Server rails hang in the rack posts by pins, two at each end. The pin enters the post from behind and must suit a 7.1 mm round hole directly; in a 9.5 mm square hole a sliding sleeve fills the gap.

Measured from the post's rear face:
- Posts are up to 3 mm thick. The server's ear closes on the pin's tip, 7.5 mm ahead.
- The sleeve is 9 mm outside and bored 6.9 mm, with an inner web that has a 5.2 mm hole. Its spring pushes it forward, and the pin must stop that web's front at 3 mm behind.
- The spring is 6.5 mm outside, 5.5 mm inside.
- The casting's back wall runs from 11.8 to 15.8 mm behind, with a 4.1 mm hole. Its front wall supports the sleeve in a 9.15 mm hole, and so the pin, just behind the post.

Up to 232 N acts across the pin at the post. 400,000 a year, for dry rooms.

At 400,000 a year a stepped round pin is cold-heading work: C10C wire, with no undercuts, and soft enough for its tail to be riveted.

The front part is 6.8 mm thick, 0.3 mm under the round hole, and tapers over its last 1.7 mm to find the hole. It runs from 7.5 mm ahead of the post's face to 3 mm behind it, where its back edge stops the sleeve's web. From there a 5 mm shank passes through the web and the spring. At the back wall it steps down to a 4 mm tail, and this shoulder takes the push of the closing ear. The tail is set to a 5.5 mm head, 1 mm high, behind the wall.

In a round hole the pin alone carries the 232 N on a 13.3 mm lever, until 0.12 mm of play is used up: 3,100 N·mm, or 250 MPa on the shank's 12.3 mm³, but 490 MPa on the 6.3 mm³ of the tail where it enters the back wall. The shoulder's narrow rim relieves the tail a little, but soft C10C yields well below that, so expect the tail to bend for good, by less than 1°. Only then does the front wall back the pin through the sleeve. This needs a test, with the tail riveted in the casting.

The part in CadQuery (millimetres):

```python
"""Locating pin."""

from math import radians, tan
import cadquery as cq

BRACKET_T = 2
COLUMNS = 465.1
CHASSIS_W = 424
THICKNESS = 9.5
PIN_Z = THICKNESS - (COLUMNS - CHASSIS_W) / 2
BRACKET_Z = -BRACKET_T
PIN_D = 6.8
PIN_OUT = 7.5
PIN_IN, SHANK_D, PIN_TAIL_D, SET_D = 3, 5, 4, 5.5
SEAT_L = 16
BACK_T = 4
DRAFT = 1


def lean(z):
    """How far the draft moves a wall of the casting at height z, which here runs across the pin."""
    return (BRACKET_Z - z) * tan(radians(DRAFT))


def pin_corners():
    r, shank, tail = PIN_D / 2, SHANK_D / 2, PIN_TAIL_D / 2
    shoulder, back = BACK_T - SEAT_L + lean(PIN_Z), lean(PIN_Z + 0.5) - SEAT_L
    return [(0, PIN_OUT), (r - 1, PIN_OUT), (r, PIN_OUT - 1.7), (r, -PIN_IN), (shank, -PIN_IN), (shank, shoulder), (tail, shoulder), (tail, back),
            (SET_D / 2, back), (SET_D / 2, back - 1), (0, back - 1)]


corners = pin_corners()

result = cq.Workplane("XZ").polyline(corners).close().revolve(360, (0, 0, 0), (0, 1, 0))
```
